A wheeled load bank turns 150 kW into hot air. It draws its cooling air through six windows in its sides, and this part screens one of them.

- The window is 244 wide and 528 high, with corners of radius 25, in a painted steel panel 1.5 thick. The screen lies against the panel's inner face.
- From the window's centre there is room for 140 forward, 190 rearward and 290 up and down, to a depth of 10.
- A ball of 12.5 mm must not pass (IP20). No bare live part and nothing that turns lies within 80 mm behind the screen.
- The six windows together pass 2.2 m³/s. Keep the air below 5 m/s in the openings.
- It works indoors, in halls of up to 45 °C.
- 360 are needed a year.

The screen has to stop a 12.5 mm ball and still let the air through. I use diamonds of 14 × 24, which pass a circle of 14 × 24 / √(14² + 24²) = 12.1 mm. Set 17 apart in staggered rows, they leave webs of about 2.7 and open 67% of the sheet. Six windows then give 6 × 0.1283 × 0.671 = 0.52 m², so the air moves at 2.2 / 0.52 = 4.2 m/s.

It is 1 mm DC01 steel, punched row by row, which needs just one small diamond punch for 360 a year. The same kind of steel as the panel lets it be spot welded on and powder coated with it.

The field of diamonds measures 252 × 554, slightly more than the window, so no blank band shows. The sheet laps the window by 13 in front and 18 above and below, for the welds. One long side has 25 more of plain sheet, where the punching machine's clamps hold it; this lies hidden behind the panel.

The model, in CadQuery:

```python
"""Intake mesh."""

import math
import cadquery as cq


def row(count, pitch, middle=0):
    return [middle + (k - (count - 1) / 2) * pitch for k in range(count)]


MESH_T, MESH_W, MESH_H, MESH_PITCH = 1, 270, 564, 17
MESH_OPENING = [(7, 0), (0, 12), (-7, 0), (0, -12)]  # stops the 12.5 ball of IP20
CLAMP_EDGE = 25  # a plain margin behind the panel
MESH_ROWS = [(along, row(15 - k % 2, MESH_PITCH)) for k, along in enumerate(row(37, MESH_PITCH * math.sin(math.radians(60))))]

opening = cq.Wire.makePolygon([cq.Vector(x, y, 0) for x, y in MESH_OPENING], close=True)
mesh = (
    cq.Workplane("XY")
    .moveTo(CLAMP_EDGE / 2, 0)
    .rect(MESH_W + CLAMP_EDGE, MESH_H)
    .pushPoints([(x, y) for y, across in MESH_ROWS for x in across])
    .eachpoint(lambda loc: opening.moved(loc), useLocalCoordinates=True)
    .extrude(-MESH_T)
)

result = mesh
```
